- Passes the drive from a wheel to the scrubbing brush of a pool robot, so that both turn the same way.
- Datum: this part's own axis; z outward, 0 at the shoulder of its pin.
- Pin: fixed, plastic, 10 mm tapering to 9.8, 8 mm long.
- Driving gear: 30 teeth, module 1.5, 20°, 33 mm away, face z 0.8 to 8.8, 30 rpm, reversing. With its wheel it floats 0.3 mm each way along its axle.
- Driven gear: 14 teeth, 21 mm away, face z 0.3 to 8.3.
- Room along the pin: z 0 to 8.8, where the turning wheel's web begins.
- Worst load: the brush jams and the driving gear delivers 3.3 N m.
- Runs in chlorinated water with sand, without grease, and is pushed on by hand.
- 40,000 a year.

The centre distances fix the teeth: 2 x 33 / 1.5 - 30 = 14. What remains is whether a plastic gear survives a jam. The driving gear's pitch radius is 22.5 mm, so the tooth force is 3.3 / 0.0225 = 147 N. At least 6.9 mm of the face meets the driving gear. With the form factor of 0.276 for 14 teeth with rounded roots, the root would see 147 / (6.9 x 1.5 x 0.276) = 51 MPa. Acetal yields at about 65 MPa and runs wet without grease, so the gear is moulded in it.

The teeth survive the jam only with that rounding. Roots with sharp corners would be only 2.06 mm thick, 3.07 mm below the load at the tip, and would see 6 x 147 x 3.07 / (6.9 x 2.06²) = 92 MPa. So the foot of each gap between teeth is rounded to a radius of 1 mm, at the same depth. The root is then 2.55 mm thick, 2.75 mm below the load, and sees 6 x 147 x 2.75 / (6.9 x 2.55²) = 54 MPa.

Teeth are thinned to give 0.3 mm of backlash in each mesh, so that sand does not wedge them. The bore is 10.25 mm, which leaves at least 0.25 mm on the pin. That leaves 3.5 mm of material under the teeth, and no separate bush is needed.

The 8 mm width floats 0.8 mm, give or take the wheel's own 0.3 mm, between shoulder and wheel, which hold the gear without a clip. A chamfer at the inner end helps it onto the pin.

The model, in FreeCAD:

```python
"""Brush idler. z points outward from the robot's middle plane; the shoulder of the pin, the brief's z = 0, lies at 168.7."""

import math
import FreeCAD as App
import Part
from FreeCAD import Vector

MODULE, BACKLASH, GEAR_IN, GEAR_W = 1.5, 0.3, 169, 8
SMALL_TEETH = 14


def polar(r, degrees):
    return r * math.cos(math.radians(degrees)), r * math.sin(math.radians(degrees))


def gear(teeth, z, tip=0.95, root=1.25, thin=BACKLASH / 2):
    """An involute gear's face, 20 degrees, with a tooth on +x; tip and root in modules."""
    pitch = MODULE * teeth / 2
    base, top, foot = pitch * math.cos(math.radians(20)), pitch + tip * MODULE, pitch - root * MODULE
    involute = lambda r: math.degrees(math.sqrt((r / base) ** 2 - 1) - math.acos(base / r))
    half = lambda r: math.degrees((math.pi * MODULE / 2 - thin) / 2 / pitch) + involute(pitch) - involute(max(r, base))
    gap = math.radians(180 / teeth - half(foot))  # half the angle between two teeth at their roots
    rounded = foot * math.cos(gap) / (1 - math.sin(gap))  # one arc rounds the foot of each gap up to here; with 14 teeth its radius is 1
    start, edges = max(rounded, base), []
    for k in range(teeth):
        at = lambda r, side, n=k: Vector(*polar(r, 360 * n / teeth + side * half(r)), z)
        middle = (start + top) / 2
        if rounded < start:
            edges.append(Part.LineSegment(at(rounded, -1), at(start, -1)))
        edges.append(Part.Arc(at(start, -1), at(middle, -1), at(top, -1)))
        edges.append(Part.LineSegment(at(top, -1), at(top, 1)))
        edges.append(Part.Arc(at(top, 1), at(middle, 1), at(start, 1)))
        if rounded < start:
            edges.append(Part.LineSegment(at(start, 1), at(rounded, 1)))
        edges.append(Part.Arc(at(rounded, 1), Vector(*polar(foot, 360 * (k + 0.5) / teeth), z), at(rounded, -1, k + 1)))
    return Part.Face(Part.Wire([e.toShape() for e in edges]))


idler = gear(SMALL_TEETH, GEAR_IN).extrude(Vector(0, 0, GEAR_W))
bore = Part.makeCylinder(10.25 / 2, GEAR_W, Vector(0, 0, GEAR_IN))
lead_in = Part.makeCone(11.2 / 2, 11.2 / 2 - 0.6, 0.6, Vector(0, 0, GEAR_IN))
idler = idler.cut(bore).cut(lead_in)

result = idler
Part.show(result)
```
